For major repairs the vehicle's top comes off by crane, about 650 kg of it. It needs four lifting points that stay on the vehicle, out of everyone's way. They never lift the whole vehicle.

The place is under the deck's overhanging edge. The deck plate reaches 40 mm beyond the skirt that hangs below it, and the skirt is 31 mm deep. Deck and skirt are 8 mm mild steel. A rubber safety strip is bonded along the skirt's lower edge and has to continue level under each lifting point, so keep the underside flat and flush with the skirt. Nothing may stick out past the deck.

The slings end in shackles with a 16 mm pin and 20 mm between the jaws. Assume that two of the four points take all the weight: 3.2 kN each. Eighty a year.

The corner under the deck offers 40 mm outward and 31 mm down. A block standing square to the skirt uses both and can be welded along two edges, to deck and skirt. It is 39 mm long, so it ends 1 mm inside the deck's edge, and 31 mm high, so its underside is flush for the rubber strip.

A plain cross hole for the shackle's pin, halfway up and 20 mm out from the skirt, wouldn't be safe to lift by, because the deck overhead keeps the shackle from standing upright. The deck's edge is 20 mm outboard of such a hole and its underside 15.5 mm above, so even a thin shackle rises no steeper than 38 degrees, and a crane, which pulls upward, would lever it over that edge. So the lug is gripped from above. After welding it is drilled and tapped M12 through the deck, 20 mm out from the skirt and 28 mm deep: 8 mm in the deck and 20 in the lug, with 11 mm of steel below for the drill's lead. The thickness is 25 mm, which leaves 6.5 mm beside the thread; 15 mm would leave 1.5.

For the lift, a swivel hoist ring for 1 t, M12 x 25, is screwed in there and takes the shackle. Its foot may be 40 mm across, to sit wholly on the deck, and its bow must be less than 20 mm thick, to enter the shackle's jaws. Between lifts a set screw keeps dirt out of the thread.

Two things are asked of the neighbours' designers: in the deck, the M12 thread over each lug, and in the rubber strip, a spur 25 mm wide under it.

Strength is ample. Even twice 3.2 kN, pulling 20 mm out from the skirt, bends the lug there with 128 N m, which puts some 32 MPa on its section of 25 x 31 mm. The ring's thread reaches 17 mm into the lug. If only half of that cylinder holds, 320 mm2, the same pull shears it with 20 MPa, without the deck's help.

With stresses that low, S235 serves and welds readily to the deck. The outline is laser cut. The thread is cut only after welding, so that it runs on unbroken from deck to lug.

The model, in FreeCAD:

```python
"""Lifting lug, drawn lying flat: x runs outward from the skirt, y up to the deck's underside at 0, z through the thickness."""

import FreeCAD as App
import Part
from FreeCAD import Vector

WIDTH = 1600
RIM_TOP = 435
DECK_TOP = 490
DECK_T = 8
DECK_Z = DECK_TOP - DECK_T
SKIRT_Y = 760
EDGE_H = 12
EDGE_GAP = 4
SKIRT_Z = RIM_TOP + EDGE_GAP + EDGE_H
SKIRT_H = DECK_Z - SKIRT_Z
LIFT_LUG_T = 25
HOIST_THREAD, HOIST_DEPTH = 12, 28  # M12 for a swivel hoist ring; depth from the deck's top

reach = WIDTH / 2 - SKIRT_Y - 1
lug = Part.makeBox(reach, SKIRT_H, LIFT_LUG_T, Vector(0, -SKIRT_H, 0))
# drilled and tapped through the deck, after welding
hole = Part.makeCylinder(HOIST_THREAD / 2, HOIST_DEPTH - DECK_T, Vector(20, 0, LIFT_LUG_T / 2), Vector(0, -1, 0))
lug = lug.cut(hole)

result = lug
Part.show(result)
```
